This piece closes the front of a heated rubber extruder's barrel and carries its screw-in nozzle. Measure from the barrel's flat front face, on its axis.

- Barrel: 20 mm bore, free for 7.2 mm behind the face, where a liner begins. Four M5 threads, 12 mm deep, at radius 17.5 mm and 30, 120, 210 and 300 degrees.
- Four pockets up to 8 mm wide open in the face at radius 15.5 mm. Cover them.
- A 52 mm cover tube round the barrel starts 0.5 mm behind the face.
- Nozzle: its hexagon, 21 mm across flats, seats 13 mm ahead of the face. Its M16 x 1.5 stud is 20 mm long, threaded from 3 mm behind the seat.

Rubber presses with 100 bar at up to 120 C. The piece comes off every few months for cleaning. We need 1,000 a year.

100 bar over the 20 mm bore pushes the cap off with 3.1 kN, so each of the four M5 bolts carries about 0.8 kN. A 6 mm flange spreads that.

I turn it from 6061-T6 bar: everything but the bolt holes is round. The flange is 52 mm wide, level with the cover tube, and closes the pockets. M5 hexagon heads reach out to radius 22.1 mm, and the 3.5 mm edge round leaves the flange flat to 22.5 mm.

A 19.9 mm spigot, 7 mm long, centres the cap in the bore and stops 0.2 mm short of the liner, so the flange seats on the barrel's face and not on the liner. It also lengthens the thread: with the 7 mm boss in front, the M16 x 1.5 runs through 20 mm, and the nozzle engages 17 mm of it. The boss is 20 mm wide and gives the nozzle's hexagon a flat seat to seal on.

CAD program (FreeCAD, mm):

```python
"""Front cap. z = 0 is the nozzle's seat, and z runs back toward the barrel, whose front face is at z = 13."""

import math

import FreeCAD as App
import Part
from FreeCAD import Vector

X_CAP = 50
X_BARREL = 63
CLEAR = {3: 3.4, 4: 4.5, 5: 5.5, 6: 6.6}
NOZZLE_M = 16
CAP_D, CAP_T, CAP_BOSS_D, CAP_EDGE = 52, 6, 20, 3.5
CAP_L, CAP_SPIGOT_D, CAP_SPIGOT_L = X_BARREL - X_CAP, 19.9, 7  # the spigot centres the cap, shields its sealing face and lengthens the nozzle's thread
CAP_BOLT_R, CAP_BOLTS = 17.5, (30, 120, 210, 300)


def polar(r, angle, z=0):
    return Vector(r * math.cos(math.radians(angle)), r * math.sin(math.radians(angle)), z)


def corners(profile):
    """The points of a half section through (diameter, z) corners."""
    return [Vector(d / 2, 0, z) for d, z in profile]


# The half section, with the flange's lower edge rounded
edge_x, edge_z = CAP_D / 2 - CAP_EDGE, CAP_L - CAP_T + CAP_EDGE
edge_mid = CAP_EDGE * math.sqrt(0.5)

CAP = corners([
    (NOZZLE_M, 0),
    (CAP_BOSS_D - 1, 0),
    (CAP_BOSS_D, 0.5),
    (CAP_BOSS_D, CAP_L - CAP_T),
    (CAP_D - 2 * CAP_EDGE, CAP_L - CAP_T),
])
CAP_SPIGOT = corners([
    (CAP_D, edge_z),
    (CAP_D, CAP_L),
    (CAP_SPIGOT_D, CAP_L),
    (CAP_SPIGOT_D, CAP_L + CAP_SPIGOT_L - 0.5),
    (CAP_SPIGOT_D - 1, CAP_L + CAP_SPIGOT_L),
    (NOZZLE_M, CAP_L + CAP_SPIGOT_L),
])
edge = Part.Arc(CAP[-1], Vector(edge_x + edge_mid, 0, edge_z - edge_mid), CAP_SPIGOT[0]).toShape()
outline = Part.Wire(
    Part.makePolygon(CAP).Edges + [edge] + Part.makePolygon(CAP_SPIGOT + [CAP[0]]).Edges
)

cap = Part.Face(outline).revolve(Vector(0, 0, 0), Vector(0, 0, 1), 360)
cap = cap.cut([Part.makeCylinder(CLEAR[5] / 2, CAP_L, polar(CAP_BOLT_R, a)) for a in CAP_BOLTS])

result = cap
Part.show(result)
```
